A clutch pack pushes outward with up to 13.6 kN, and this ring has to hold it in the drum. Its groove is 1.7 mm wide and 119.2 mm in diameter, cut into 32 inward splines whose lands are at 117.2 mm and about 4.2 mm wide; the backing plate that bears on the ring has a raised centre of 104 mm diameter. The ring goes in through the drum's open end, must stay put at 7,000 rpm, has to come out again for repair, and is needed 300,000 times a year.

Spring steel, coiled on edge from flat 4 × 1.6 mm wire, wastes far less material than blanking so large a ring. It is wound wider than its groove, so it presses itself home, and at speed centrifugal force pushes it the same way.

At 1.6 mm it has 0.1 mm of play in the groove. It stands 1 mm deep in the splines and 3 mm inside them, over the backing plate, and keeps 3.6 mm clear of the raised centre. The load shears it along the lands: about 30 of them meet the ring, so 30 × 4.2 × 1.6 is 200 mm², and 13.6 kN gives 68 MPa.

A gap of 27°, as fitted, lets the ring close by the further 2 mm in diameter that it needs to pass the lands; from its free size that is 6 mm. One end has a milled notch, so that a screwdriver can pry the ring out.

CAD program (CadQuery, mm):

```python
"""Large snap ring, drawn as fitted in its groove; it is wound 4 mm larger across."""

import math

import cadquery as cq

CREST_R = 63
RING_R = 59.6
RING_W = 4
RING_T = 1.6
RING_GAP = 27
PRY_NOTCH, NOTCH_FILLET = [(-0.9, 0.1), (3.2, 2.4), (3.8, RING_W + 1)], 2  # at one end, for a screwdriver: back along the ring, out from its bore


def open_ring(radius, width, thickness, gap):
    """A flat ring that is open by gap degrees about +x."""
    return (
        cq.Workplane("XZ")
        .moveTo(radius - width, 0)
        .rect(width, thickness, centered=False)
        .revolve(360 - gap, (0, 0, 0), (0, 1, 0))
        .rotate((0, 0, 0), (0, 0, 1), gap / 2)
    )


def notch_corners():
    """The pry notch's corners, about the ring's centre."""
    a = math.radians(-RING_GAP / 2)
    corners = []
    for back, out in PRY_NOTCH:
        x, y = RING_R - RING_W + out, -back
        corners.append((x * math.cos(a) - y * math.sin(a), x * math.sin(a) + y * math.cos(a)))
    return corners


corners = notch_corners()
notch = (
    cq.Workplane("XY")
    .polyline(corners + [(CREST_R, 0)])
    .close()
    .extrude(RING_T)
    .edges(cq.selectors.NearestToPointSelector((*corners[1], RING_T / 2)))
    .fillet(NOTCH_FILLET)
)

result = open_ring(RING_R, RING_W, RING_T, RING_GAP).cut(notch)
```
